On our drill press this ring sets the depth: it turns with the feed hub until it meets a fixed pin. Full feed is 327°, and it must set anywhere in that range without steps.

Distances z run along the shaft from the head's face, in mm. The pin is 5 thick, stands 24 from the axis and ends at z 8. The hub has a 35.9 spigot up to z 28.5, then a cone at 15° to the axis that reaches 56 diameter at z 33.5; its rim starts at z 34. An M6 thumb screw at z 22, with a 90° point, presses on a sloping flank in the spigot and so pushes the ring toward the rim.

A graduated strip, 8 wide and 60 in inside diameter, wraps the ring next to the head. Two drive rivets, 2 x 3, hold it, 172° to each side of its middle. The stop must take 10.5 N m. The cone is kept dry. Yearly need: 10,000.

A stop that can be set to any depth needs a friction grip, so the ring has a hollow 15° cone that the screw draws onto the hub. The hollow is 5.5 mm deep for 5 mm of contact, and 0.5 mm stays free at both ends, so the cone seats before any flat face does. I estimate a hold of 13 N m against the 10.5 needed, still to be tested.

It starts 1 mm off the head, so that it can back off the cone.

In its back, a track 7 mm wide runs round the pin's circle and leaves one lug, about 4.7 mm thick. The lug takes 10.5 / 0.024 = 438 N.

Die-cast A380 brings track and front pocket out of the die. The pocket leaves a boss about 10 mm wide for the M6 thread, and a 3 mm web over the track. Bore and cone are turned in one chucking, so they run true.

CAD program (OpenSCAD, mm):

```openscad
// Depth ring. Its lug meets the stop pin at the set depth. With the knob eased it floats off the hub's cone and turns to any depth.

$fn = 120;
eps = 0.01;

// die castings
DIE_WALL = 3;
DIE_DRAFT = 3;
DIE_R = 1.5;
LEAD_IN = 0.5;
MODULE = 1.5;
DRIVE_RIVET = 2;  // ISO 8746: hole
STROKE = 60;
PINION_TEETH = 14;
PINION_R = MODULE * PINION_TEETH / 2;
FEED_TURN = STROKE / PINION_R * 180 / PI;
RING_D = 60;
RING_L = 33.5;
RING_BORE = 36;
RING_KNOB = 22;
RING_KNOB_TURN = 106;
STOP_PIN_R = 24;
STOP_PIN = [5, 16];
RING_POCKET = 7;
RING_TRACK = 12;
RING_BOSS = 38;
RING_OVERRUN = 6;
RING_FLOAT = 1;
// the ring's seat on the hub: mouth, length; the gap that lets it draw tight
RING_CONE = [56, 5];
RING_CONE_ANGLE = 15;
RING_GAP = 0.5;
RING_CORE_R = 23;
RING_CORE_W = 5;
RING_FLOOR = RING_L - RING_CONE[1] - RING_GAP;
DEPTH_SCALE_W = 8;
DEPTH_SCALE_RIVET = 172;
DEPTH_SCALE_TURN = 180 - FEED_TURN / 2;
DEPTH_RIVET_L = 3;

function wide(width, middle = 0) = [middle - width / 2, middle + width / 2];

// The radius, at height z, of the cone on which the depth ring grips the hub.
function ring_cone(z) = RING_CONE[0] / 2 + (z - RING_L) * tan(RING_CONE_ANGLE);

// One wall of a die-cast pocket, from its mouth at y = 0 to its rounded floor.
function pocket_wall(width, depth, steps = 8) =
    let (x = width / 2 - (depth - DIE_R) * tan(DIE_DRAFT) - DIE_R / cos(DIE_DRAFT))
    concat(
        [[width / 2, -eps], [width / 2, 0]],
        [for (i = [0 : steps])
            let (a = DIE_DRAFT + (90 - DIE_DRAFT) * i / steps)
            [x + DIE_R * cos(a), depth - DIE_R + DIE_R * sin(a)]]
    );

// A die-cast pocket along an arc about z; it deepens upward from z = 0.
module arc_pocket(radius, angles, width, depth) {
    wall = pocket_wall(width, depth);
    last = len(wall) - 1;

    rotate([0, 0, angles[0]])
        rotate_extrude(angle = angles[1] - angles[0])
            translate([radius, 0])
                polygon(concat(wall, [for (i = [last : -1 : 0]) [-wall[i][0], wall[i][1]]]));

    // round ends
    for (a = angles)
        rotate([0, 0, a])
            translate([radius, 0, 0])
                rotate_extrude($fn = 48)
                    polygon(concat([[0, -eps]], wall, [[0, depth]]));
}

// The stop pin's track, which leaves a lug in the back; the hollow cone in the front; and the coring under it, which leaves a boss for the knob
module ring_features() {
    slope = tan(DIE_DRAFT);
    spare = (RING_POCKET / 2 - (STOP_PIN[1] / 2 - RING_FLOAT) * slope - STOP_PIN[0] / 2) / STOP_PIN_R * 180 / PI;

    translate([0, 0, RING_FLOAT])
        arc_pocket(STOP_PIN_R, [90 - FEED_TURN + spare, 90 + RING_OVERRUN], RING_POCKET, RING_TRACK - RING_FLOAT);

    translate([0, 0, RING_FLOOR])
        cylinder(r1 = ring_cone(RING_FLOOR), r2 = ring_cone(RING_L + eps), h = RING_L + eps - RING_FLOOR);

    translate([0, 0, RING_FLOOR])
        mirror([0, 0, 1])
            arc_pocket(RING_CORE_R, wide(360 - RING_BOSS, RING_KNOB_TURN + 180), RING_CORE_W, RING_FLOOR - RING_TRACK - DIE_WALL);
}

// The rivet holes for the depth scale, drilled inward from the rim
module depth_rivets() {
    for (angle = wide(2 * DEPTH_SCALE_RIVET, DEPTH_SCALE_TURN))
        rotate([0, 0, angle])
            translate([RING_D / 2 - DEPTH_RIVET_L - 1, 0, RING_FLOAT + LEAD_IN + DEPTH_SCALE_W / 2])
                rotate([0, 90, 0])
                    cylinder(d = DRIVE_RIVET, h = DEPTH_RIVET_L + 1 + eps, $fn = 48);
}

module ring_blank() {
    r = RING_D / 2;
    rotate_extrude()
        polygon([
            [0, RING_FLOAT],
            [r - LEAD_IN, RING_FLOAT],
            [r, RING_FLOAT + LEAD_IN],
            [r, RING_L - LEAD_IN],
            [r - LEAD_IN, RING_L],
            [0, RING_L]
        ]);
}

module ring() {
    difference() {
        ring_blank();
        cylinder(d = RING_BORE, h = RING_L + eps);
        ring_features();
        translate([0, 0, RING_KNOB])
            rotate([0, 90, RING_KNOB_TURN])
                cylinder(d = 6, h = RING_D, $fn = 64);
        depth_rivets();
    }
}

ring();
```
